- Holds the upper eye of a suspension damper on the outside of an armoured hull.
- The hull side is 38.1 mm thick, and its outer face is the datum. Its hole is cut to suit.
- The damper's eye has a 40 mm bore and lies from 42 to 90 mm outside the datum. It swings on the pin as the wheel moves.
- The track runs past 110 mm outside the datum, so nothing may reach that far.
- Take 30 kN across the pin at the middle of the eye, reversing: about 30 cm² of piston at 10 MPa.
- For repair the track is opened, and the damper comes off sideways together with its suspension arm.
- Mud, water, stones. 30 are needed a year.

A pin held at one end suits this place, because the damper then slides off sideways once a ring is removed. I turn it from 42CrMo4 in two steps.

The root is 60 in diameter and 80 long. It fills the plate's thickness, so it can be welded at both faces after preheating, and stands out 41 mm to a shoulder just short of the eye. At the plate's face the stress is 30 kN x 66 mm over 21,200 mm³, or 93 MPa. The journal is 39.9, an easy fit in the eye, and sees 119 MPa at the shoulder.

A groove of 37.5 just beyond the eye takes a standard 40 mm circlip. The pin ends 99 mm from the hull, 11 clear of the track.

The model, in build123d:

```python
"""Damper pin. Z points out of the hull; z = 0 is the root's inner end, and the hull side's outer face, the datum, lies at z = 38.8."""

from build123d import *

DAMPER_ROOT = 80
KEYS = {25: (8, 7, 4, 3.3), 45: (14, 9, 5.5, 3.8), 70: (20, 12, 7.5, 4.9)}  # DIN 6885 by shaft: width, height, depth in shaft and hub
KEY_L = {45: 56, 70: 63}


def stepped(z, *lands, inside=False, edge=1):
    """The points (d, z) along a shaft or bore of lands (d, length), its edges chamfered; a press seat has a long lead-in."""
    points, way, beyond = [], -1 if inside else 1, 1e4 if inside else 0
    for k, (d, length) in enumerate(lands):
        near, far = (min(edge, way * (d - other) / 4) for other in (lands[k - 1][0] if k else beyond, lands[k + 1][0] if k + 1 < len(lands) else beyond))
        points += [(d - 2 * way * near, z), (d, z + near)] if near > 0.1 else [(d, z + 3 * (near > 0))]
        z += length
        points += [(d, z - far), (d - 2 * way * far, z)] if far > 0.1 else [(d, z - 3 * (far > 0))]
    return [(round(d, 3), round(z, 3)) for d, z in points]


def turned(outside, inside=(), grooves=(), bores=(), keyways=(), recesses=(), **machining):
    """A piece of revolution about Z. grooves outside and recesses inside: (d, z0, z1); bores: (x, y, d, z0, z1); keyways: (shaft, z) on its +X side."""
    low, high = outside[0][1], outside[-1][1]
    back = [(0, high), (0, low)] if not inside else [*inside[::-1]] + [(0, inside[0][1]), (0, low)] * (inside[0][1] > low)
    with BuildPart() as part:
        with BuildSketch(Plane.XZ):
            Polygon(*[(d / 2, z) for d, z in (*outside, *back)], align=None)
            for d, z0, z1 in grooves:
                with Locations((d / 2, z0)):
                    Rectangle(20, z1 - z0, align=Align.MIN, mode=Mode.SUBTRACT)
            for d, z0, z1 in recesses:
                with Locations((0, z0)):
                    Rectangle(d / 2, z1 - z0, align=Align.MIN, mode=Mode.SUBTRACT)
        revolve(axis=Axis.Z)
        for x, y, d, z0, z1 in bores:
            with Locations((x, y, (z0 + z1) / 2)):
                Cylinder(d / 2, z1 - z0, mode=Mode.SUBTRACT)
        for shaft, z in keyways:
            with BuildSketch(Plane.YZ.offset(shaft / 2 - KEYS[shaft][2])):
                with Locations((0, z)):
                    SlotOverall(KEY_L[shaft], KEYS[shaft][0], rotation=90)
            extrude(amount=15, mode=Mode.SUBTRACT)
    return part.part


def damper_pin(root):
    return dict(outside=stepped(0, (60, root), (39.9, 58)), grooves=[(37.5, root + 49, root + 51)])


DAMPER_PIN = damper_pin(DAMPER_ROOT)

result = turned(**DAMPER_PIN)
```
